Design the longer of two links that guide the lid of a storage bed at each side. It connects a pivot on the box to one on the lid, 338.0 mm apart.

Both pins have shoulders of 9.9 mm diameter, with 4.6 mm of length free for the link between a nylon washer and the pin's head. Taking the lower pivot as datum, the link swings from 7.7 to 57.8 degrees above level. In its lowest position it passes over the edge of a bracket, which lies 12 mm below the datum from 53 mm out; keep at least 3 mm clear of it.

The strut of the lid puts it in tension, 1650 N at most, just as the lid leaves its seat. It should move without rattle through 4,000 openings, in a dry bedroom. Two per bed make 800 a year.

A link in pure tension can be a flat bar. I cut it by laser from 4 mm S355, powder-coat it and then ream the bores, so that no coat is left in them. The 4 mm leaves 0.6 mm of play on the pin, enough for the coat as well.

The bores are 10 mm, 0.1 over the pins. Round each is an eye of 30 mm, which leaves 10 mm of metal on every side: 1650 N over 2 x 10 x 4 mm is 21 MPa. Pressure on the pin is 1650 / (9.9 x 4) = 42 MPa.

Between the eyes the bar narrows to 24 mm. At the lowest position its centre line is 7 mm above the datum where the bracket's edge begins, so its lower edge passes about 7 mm over the bracket. Radii of 15 mm lead from eye to bar, without a sharp notch.

CAD program (FreeCAD, mm):

```python
"""Long link."""

import math
import FreeCAD as App
import Part
from FreeCAD import Vector

LONG_LOW, LONG_TOP = (225, 155), (560, 200)
LONG_L = math.dist(LONG_LOW, LONG_TOP)
PLATE = 4
LUG_R = 15
LINK_W = 24
PIVOT_D = 10

# The neck fillets have the lug's radius, so they meet it halfway between the centres
neck_x = math.sqrt((2 * LUG_R) ** 2 - (LINK_W / 2 + LUG_R) ** 2)
lug_x, lug_y = neck_x / 2, (LINK_W / 2 + LUG_R) / 2

# Middle of the neck fillet's arc
half_angle = math.asin(neck_x / (2 * LUG_R)) / 2
mid_x = neck_x - LUG_R * math.sin(half_angle)
mid_y = LINK_W / 2 + LUG_R - LUG_R * math.cos(half_angle)


def point(x, y):
    return Vector(x, y, -PLATE / 2)


outline = [
    Part.LineSegment(point(neck_x, LINK_W / 2), point(LONG_L - neck_x, LINK_W / 2)),
    Part.Arc(point(LONG_L - neck_x, LINK_W / 2), point(LONG_L - mid_x, mid_y), point(LONG_L - lug_x, lug_y)),
    Part.Arc(point(LONG_L - lug_x, lug_y), point(LONG_L + LUG_R, 0), point(LONG_L - lug_x, -lug_y)),
    Part.Arc(point(LONG_L - lug_x, -lug_y), point(LONG_L - mid_x, -mid_y), point(LONG_L - neck_x, -LINK_W / 2)),
    Part.LineSegment(point(LONG_L - neck_x, -LINK_W / 2), point(neck_x, -LINK_W / 2)),
    Part.Arc(point(neck_x, -LINK_W / 2), point(mid_x, -mid_y), point(lug_x, -lug_y)),
    Part.Arc(point(lug_x, -lug_y), point(-LUG_R, 0), point(lug_x, lug_y)),
    Part.Arc(point(lug_x, lug_y), point(mid_x, mid_y), point(neck_x, LINK_W / 2)),
]
link = Part.Face(Part.Wire([curve.toShape() for curve in outline])).extrude(Vector(0, 0, PLATE))

pivots = [Part.makeCylinder(PIVOT_D / 2, PLATE, point(x, 0)) for x in (0, LONG_L)]
result = link.cut(pivots)
Part.show(result)
```
